The floor of an e-bike battery's PC-ABS tray has two rows of three openings, left where the mould reaches through, and each row has to be shut for good against road spray and hosing to IP65. With the middle opening's centre and the floor's top face as datum, the openings of a row lie at 0 and ±75 mm, measure 16.6 x 5.2 mm and pass through 2.5 mm of floor, which is flat for 4.8 mm to the outer side of the row's centreline and free for 13 mm to the inner side. Cell holders hang 1.5 mm above the floor, the part bears nothing but water and the bike's vibration, and with two in each pack 60,000 are needed a year.

Closing three openings for good in a PC-ABS floor suggests a weld, so the strip is moulded in the same PC-ABS V0 and joined by ultrasound. One strip covers a whole row, which means one piece to place instead of three.

It is 1.2 mm thick and so stays 0.3 mm below the cell holders. Its width of 9.2 mm puts the outer edge 4.6 mm from the row's centreline, just inside the flat part of the floor.

Three plugs, 0.8 mm deep, drop into the openings and hold the strip in place for welding. They are 5.0 mm wide, with 0.1 mm of play on each side. Lengthwise they have 0.3 mm at each end, because the shrinkage of two mouldings adds up over the 150 mm between the outer openings.

Round each plug runs a closed ridge 0.3 mm high. The ultrasound melts this ridge first, so every opening gets its own unbroken weld.

The model, in FreeCAD:

```python
"""Window strip. Welded over the three windows of one side, it closes the tray's floor"""

import FreeCAD as App
import Part
from FreeCAD import Vector

FIT = 0.3
TAB_X = (115, 190, 265)
TAB_L = 16
TAB_WINDOW = (TAB_L + 0.6, 5.2)
STRIP_T = 1.2


def rectangle(length, width, z):
    x, y = length / 2, width / 2
    corners = [(-x, -y), (x, -y), (x, y), (-x, y), (-x, -y)]
    return Part.makePolygon([Vector(px, py, z) for px, py in corners])


def tapered(length, width, depth, grow):
    """A block from z = 0 down to -depth, each side moving out by grow on the way."""
    top = rectangle(length, width, 0)
    bottom = rectangle(length + 2 * grow, width + 2 * grow, -depth)
    return Part.makeLoft([bottom, top], True, True)


def sheet(length, width, thickness, corner=2):
    """A flat piece with round corners; a negative thickness goes down."""
    flat = Part.makeBox(length, width, abs(thickness),
                        Vector(-length / 2, -width / 2, min(thickness, 0)))
    upright = [e for e in flat.Edges if e.BoundBox.ZLength > abs(thickness) / 2]
    return flat.makeFillet(corner, upright)


length, width = TAB_WINDOW

# energy directors, drawn as moulded: they melt into the floor
director = tapered(length + 2.8, width + 2.8, 0.3, -0.3)
director = director.cut(tapered(length + 1.2, width + 1.2, 0.3, 0.3))

strip = sheet(TAB_X[-1] - TAB_X[0] + length + 5, width + 4, STRIP_T, 1)
tab = sheet(length - 2 * FIT, width - 0.2, -0.8, 0.5)

parts = []
for x in TAB_X:
    offset = Vector(x - TAB_X[1], 0, 0)
    parts += [director.translated(offset), tab.translated(offset)]

result = strip.multiFuse(parts).removeSplitter()
Part.show(result)
```
